- Joins one wheel's suspension, motor and steering to a greenhouse robot's body. One drawing for all four corners: 48 a year.
- Datum: x from the axle toward the robot's end, z above floor, mm.
- Body, inside, M6: −162 at 297, 338, 381; −107/297; −82/345; 30 at 316, 344.
- Motor, inside, M6: ±36 at 232, 268.
- Shaft collar: 42 mm, 0/260.
- Steering: bar in a 34 mm rubber gaiter, passes freely through a 38 mm hole, 82/265; M6 82 at 236, 294.
- Bracket, inside, M8: 121 at 256.5, 309.5.
- Outside, screwed into the plate: pivot block M6, −30 at 316, 344; springs M8, ±32/373.5; stop M6, 0/384; rack M5, −68, −17, 34 at 400; latch M4, −121 at 353, 377.
- Pedestal angle on faces z 408 and x 131, inside radius 14: M5 down at ±25, ±75; M6 inward at 343, 385.
- Lashing eye near 99/371.
- Load: 5.3 kN outward at z 330, inward at 373.5.

Almost everything at a corner meets in this plate, so I make it one flat laser-cut piece in 6061-T6, without left or right versions. Each corner simply leaves some holes empty.

The threads set the thickness at 12 mm. An M6 in the end edge then has 3 mm of metal on each side, and a spring's M8 stud, 10 mm long, finds thread over its whole length. The edge holes are 13 mm deep from the top and 16 from the end, and are drilled in a jig.

The couple is 5,340 N x 0.0435 m = 232 N m. Half of it enters next to the body's screws at x 30, so it has a short way through the plate. The other half, 116 N m, enters round x −30 and twists the plate over some 60 mm. Beside the shaft and stop holes 138 mm of height is left: 3 x 116,000 N mm / (138 mm x 12² mm²) = 18 MPa of shear, where 6061-T6 yields at about 160.

The outline runs from x −173 to 131 and from z 222 to 408, just round the outer holes. The upper end corner has a 14 mm radius, so that the pedestal angle lies on both faces. The lashing eye is 32 mm wide. At 304 mm the plate is too long for small deburring troughs, so its edges are brushed.

The part in FreeCAD (millimetres):

```python
"""Side plate, drawn lying flat: x is the brief's x, y is the brief's z (height above the floor), and the thickness runs along z from 0 to 12."""

import math

import FreeCAD as App
import Part
from FreeCAD import Vector

CLEAR = {3: 3.4, 4: 4.5, 5: 5.5, 6: 6.6, 8: 9, 10: 11}
AXLE_X = 378
SIDE_T, SIDE_TOP = 12, 408
CORNER_R = 14  # the pedestal angle is bent over this corner, and would crack in a tighter bend
SIDE_EDGE = ((-173, 272, 5), (-173, 392, 5), (-157, SIDE_TOP, 5), (131, SIDE_TOP, CORNER_R), (131, 240, 8), (110, 222, 8), (-105, 222, 8))
SIDE_EYE = (99, 371, 32)  # lashing hole
SIDE_BOLTS = ((-162, 381), (-162, 338), (-162, 297), (-107, 297), (-82, 345))
BULKHEAD_X = 30  # carries the wheels' moment from side plate to side plate
HORN_BOLTS = ((121, 309.5), (121, 256.5))  # at the rear they hold the steering rack's ears
RACK_BOLTS, RACK_BOLT_Z = (-68, -17, 34), 400
LATCH_X, LATCH_Z, LATCH_PITCH = 257, 365, 24
ANGLE_TOP_SCREWS, ANGLE_END_SCREWS = (-75, -25, 25, 75), (385, 343)
PIVOT_Z = 330
TOP_PLATE_BUFFER_X, TOP_PLATE_BUFFER_Z, TOP_PLATE_BOLT_Z = 32, 373.5, 384
BLOCK_PITCH = 28
STEERING_E, STEERING_Z = 82, 265  # the front rack's axis
STEER_RACK_PITCH = 58
STEER_RACK_HOLE = 38  # in this plate, round the rack's gaiter
SHAFT_IN = (252, 260)
MOTOR_Z, MOTOR_SCREW_PITCH = 250, (72, 36)
COLLAR_D = 42


def outline(*corners):
    """A closed polygon; a corner's third number is its radius."""
    points = [Vector(x, y, 0) for x, y, radius in corners]
    arcs = []
    for i, corner in enumerate(corners):
        p, radius = points[i], corner[2]
        back = (points[i - 1] - p).normalize()
        ahead = (points[(i + 1) % len(points)] - p).normalize()
        half = back.getAngle(ahead) / 2
        length = radius / math.tan(half)
        middle = (back + ahead).normalize() * (radius / math.sin(half) - radius)
        arcs.append((p + back * length, p + middle, p + ahead * length))
    edges = []
    for i, arc in enumerate(arcs):
        edges.append(Part.LineSegment(arcs[i - 1][2], arc[0]).toShape())
        edges.append(Part.Arc(*arc).toShape())
    return Part.Face(Part.Wire(edges))


def drill(places, d, depth, way=Vector(0, 0, -1)):
    """Cylinders that run from the places into the plate."""
    return [Part.makeCylinder(d / 2, depth, place, way) for place in places]


BULKHEAD_SCREWS, BLOCK_SCREWS = (tuple((x, PIVOT_Z + a * BLOCK_PITCH / 2) for a in (-1, 1)) for x in (BULKHEAD_X, -BULKHEAD_X))  # all four hold the pivot block
MOTOR_SCREWS = tuple((a * MOTOR_SCREW_PITCH[0] / 2, MOTOR_Z + b * MOTOR_SCREW_PITCH[1] / 2) for a in (-1, 1) for b in (-1, 1))
STEERING_SCREWS = tuple((STEERING_E, STEERING_Z + a * STEER_RACK_PITCH / 2) for a in (-1, 1))


def face(points):
    return [Vector(x, z, SIDE_T) for x, z in points]


plate = outline(*SIDE_EDGE).extrude(Vector(0, 0, SIDE_T))

holes = drill(face([SIDE_EYE[:2]]), SIDE_EYE[2], SIDE_T)
holes += drill(face(SIDE_BOLTS + BULKHEAD_SCREWS + MOTOR_SCREWS + STEERING_SCREWS), CLEAR[6], SIDE_T)
holes += drill(face(HORN_BOLTS), CLEAR[8], SIDE_T)
holes += drill(face((x, RACK_BOLT_Z) for x in RACK_BOLTS), 5, SIDE_T)
holes += drill(face((LATCH_X - AXLE_X, LATCH_Z + a * LATCH_PITCH / 2) for a in (-1, 1)), 4, SIDE_T)
holes += drill(face([*BLOCK_SCREWS, (0, TOP_PLATE_BOLT_Z)]), 6, SIDE_T)
holes += drill(face((a * TOP_PLATE_BUFFER_X, TOP_PLATE_BUFFER_Z) for a in (-1, 1)), 8, SIDE_T)
holes += drill(face([(0, SHAFT_IN[1])]), COLLAR_D, SIDE_T)
holes += drill(face([(STEERING_E, STEERING_Z)]), STEER_RACK_HOLE, SIDE_T)
holes += drill([Vector(x, SIDE_TOP, SIDE_T / 2) for x in ANGLE_TOP_SCREWS], 5, 13, Vector(0, -1, 0))
holes += drill([Vector(SIDE_EDGE[3][0], z, SIDE_T / 2) for z in ANGLE_END_SCREWS], 6, 16, Vector(-1, 0, 0))

result = plate.cut(holes)
Part.show(result)
```
